Needed: the thumb piece between a user and a small slide switch inside a head-worn housing.

Depths are square to the housing's surface, from the slot's middle.
- Slot: 5.9 x 2.0 mm with round ends. Its walls lean 16° along the slot from square.
- Behind it, a flat pad at 1.5 mm depth and two rails at 2.8 mm leave a gap to run in. The rails stand 3.7 mm to each side of the middle.
- Switch lever: 1.3 mm wide along the slot, 0.8 thick, reaching from the switch body at 4.4 mm depth up to 2.9. It moves 1.5 mm and has its own detents.
- A thumb may push on with 20 N at the end of travel; the switch must not take that.
- Keep the slot covered in both positions, against sweat.
- It must be found by feel.
- Yearly need: 30,000.

The slot, not the switch, has to stop the thumb. The knob is 4.4 mm long in a 5.9 mm slot, so it stops after 1.5 mm. The gap between the prongs is 1.6 mm, 0.15 more than the lever on each side. The lever is therefore still 0.15 mm short of its end when the knob stops, and the detents draw it home. That needs a test. With a knob of 4.2 mm and a gap of 1.4, the lever would reach its end 0.05 mm before the knob met the slot's. The prongs are too stiff to make that up: pressed 0.75 mm from its root, one 0.9 mm wide and 1.6 mm deep gives only about 0.03 mm under 20 N, so the switch could take the whole push.

The knob leans with the slot's walls, so it meets the ends along their full depth. It stands 0.9 mm proud, with a rounded top.

A flange 10 x 2.7 x 1.1 mm runs between pad and rails with 0.1 mm on each face. It is long enough to cover the slot at both ends of travel. Below it two prongs, each 0.9 mm wide, straddle the lever and stop 0.4 mm above the switch body. They run in a notch in the switch's board, 5.2 mm wide, and keep 0.15 mm from its sides at the ends of travel. Prongs of 1.0 mm would keep only 0.05, and the board has 0.1 mm of play on its pegs. Chamfers lead the lever in.

ABS suits a small rubbing part and is injection-moulded in one piece, parted on the middle plane.

CAD program (FreeCAD, mm):

```python
"""Power slider. The flange covers the slot, and runs between the shell's pad and the cover's rails. The slot's ends stop the finger before the lever meets its own end, and the switch's detents draw the lever home."""

from math import atan, degrees, radians, tan

import FreeCAD as App
import Part
from FreeCAD import Vector

FORK_WALL = 0.9  # clears the notch in the switch's board
PLAY = 0.1
LAND = 0.3
R_SEAM, END = 70, 48
MIDDLE, ROOT = (0, 16.5, 6.3, 2.8, 1.4, 0.04, 0.95), (0, 9.2, 4.8, 1.7, 1.4, 0.04, 0.95)
HIGH = MIDDLE[1]
FLAT_TO, SLOPE_FROM = 23.5, 31
SLOPE_RUN = END - (FLAT_TO + SLOPE_FROM) / 2
SLOPE = degrees(atan((HIGH - ROOT[1]) / (R_SEAM * radians(SLOPE_RUN))))
KNOB_L = 4.4  # the slot's 5.9 less the lever's stroke
KNOB_W = 1.8
KNOB_TOP = 0.9
FLANGE_L = 10
FLANGE_W = 2.7
FLANGE_T = 1.1
FLANGE_Z = -1.6
FORK_Z = -4.4
FORK_LIFT = 0.4
FORK_PLAY = 0.15  # keeps the thumb's push off the lever at its ends
SWITCH_H = 1.4
LEVER_W = 1.3

under, lean = FLANGE_Z - FLANGE_T, tan(radians(SLOPE))

x, r = KNOB_L / 2 - KNOB_W / 2, KNOB_W / 2
slot = Part.Wire([
    Part.LineSegment(Vector(-x, -r, 0), Vector(x, -r, 0)).toShape(),
    Part.Arc(Vector(x, -r, 0), Vector(x + r, 0, 0), Vector(x, r, 0)).toShape(),
    Part.LineSegment(Vector(x, r, 0), Vector(-x, r, 0)).toShape(),
    Part.Arc(Vector(-x, r, 0), Vector(-x - r, 0, 0), Vector(-x, -r, 0)).toShape(),
])
slot.translate(Vector(-lean * FLANGE_Z, 0, FLANGE_Z))
rise = Vector(-lean, 0, 1) * (KNOB_TOP - FLANGE_Z)  # leans like the slot's ends
knob = Part.Face(slot).extrude(rise)
knob = knob.makeFillet(0.3, [e for e in knob.Edges if e.BoundBox.ZMin > KNOB_TOP - 0.01])

flange = Part.makeBox(FLANGE_L, FLANGE_W, FLANGE_T, Vector(-FLANGE_L / 2, -FLANGE_W / 2, under))
flange = flange.makeFillet(1.2, [e for e in flange.Edges if e.BoundBox.ZLength > FLANGE_T / 2])

# fork, with a lead-in for the lever
inner, half = LEVER_W / 2 + FORK_PLAY, SWITCH_H / 2 + PLAY
outline = Part.makePolygon([
    Vector(inner, -half, under),
    Vector(inner + FORK_WALL, -half, under),
    Vector(inner + FORK_WALL, half, under),
    Vector(inner + LAND, half, under),
    Vector(inner, half - LAND, under),
    Vector(inner, -half, under),
])
fork = Part.Face(outline).extrude(Vector(0, 0, FORK_Z + FORK_LIFT - under))

result = flange.multiFuse([knob, fork, fork.mirror(Vector(0, 0, 0), Vector(1, 0, 0))]).removeSplitter()
Part.show(result)
```
